At the top of a robot's neck, a steel tube has to become a seat for the head. You design the seat, which stays on the tube for good.

The tube is 28 mm outside and steps down to a 26 mm spigot, 3.5 mm high. The head's bracket is flat, 3 mm thick, and lies on your part. It has four 4.5 mm holes on a 46 mm circle, at front, rear, left and right, and is screwed down from above with no access below. It has to sit flat.

An endless toothed belt, 225 mm round, must be passed over your part during assembly and at every belt change.

The head weighs 1.5 kg. Someone may push its crown, 138 mm above the seat, with 100 N. 120 a year.

The push gives 100 N × 138 mm = 13.8 N m. Across the 46 mm circle the screw on the far side pulls with about 300 N, little for M4 in steel. So a flat disc will do, in S235 because it is welded: laser-cut, then tapped after welding, so that heat can't spoil the threads.

It is 4 mm thick. That gives M4 one diameter of thread, and it leaves the end of the 3.5 mm spigot half a millimetre below the seat, so that the tube doesn't hold the bracket up. The weld must not do so either: it is a 3 mm fillet round the tube, under the disc. As it shrinks it can dish the disc, so the seat is skimmed flat in the lathe before tapping. At most 0.3 mm comes off, which keeps the spigot's end below the seat and leaves 3.7 mm of thread, ample for 300 N. The hole is 26.2 mm, an easy fit on the spigot, and the tube's step sets the height.

The diameter is 60 mm, which leaves 7 mm from each screw's centre to the rim. Its circumference is 188 mm, so the 225 mm belt slips over without force. Anything above about 70 mm would trap the belt.

CAD program (build123d, mm):

```python
"""Head flange."""

import math
from build123d import *

THICK = 4
PLATE = 5
NECK_SPIGOT_D = 26
HEAD_FLANGE_D = 60
HEAD_CIRCLE = 46
CENTRED_UNDER = (Align.CENTER, Align.CENTER, Align.MAX)


def polar(radius, degrees):
    return radius * math.cos(math.radians(degrees)), radius * math.sin(math.radians(degrees))


def holes(plane, places, d, depth=2 * PLATE + 1):
    """Holes through a flange that lies on or under the plane."""
    with Locations(*[plane.location * Pos(*p) for p in places]):
        Cylinder(d / 2, depth, mode=Mode.SUBTRACT)


def bolt_circle(d, start=45):
    return [polar(d / 2, start + 90 * k) for k in range(4)]


with BuildPart() as flange:
    Cylinder(HEAD_FLANGE_D / 2, THICK, align=CENTRED_UNDER)
    holes(Plane.XY, [(0, 0)], NECK_SPIGOT_D + 0.2)
    holes(Plane.XY, bolt_circle(HEAD_CIRCLE, 0), 4)

result = flange.part
```
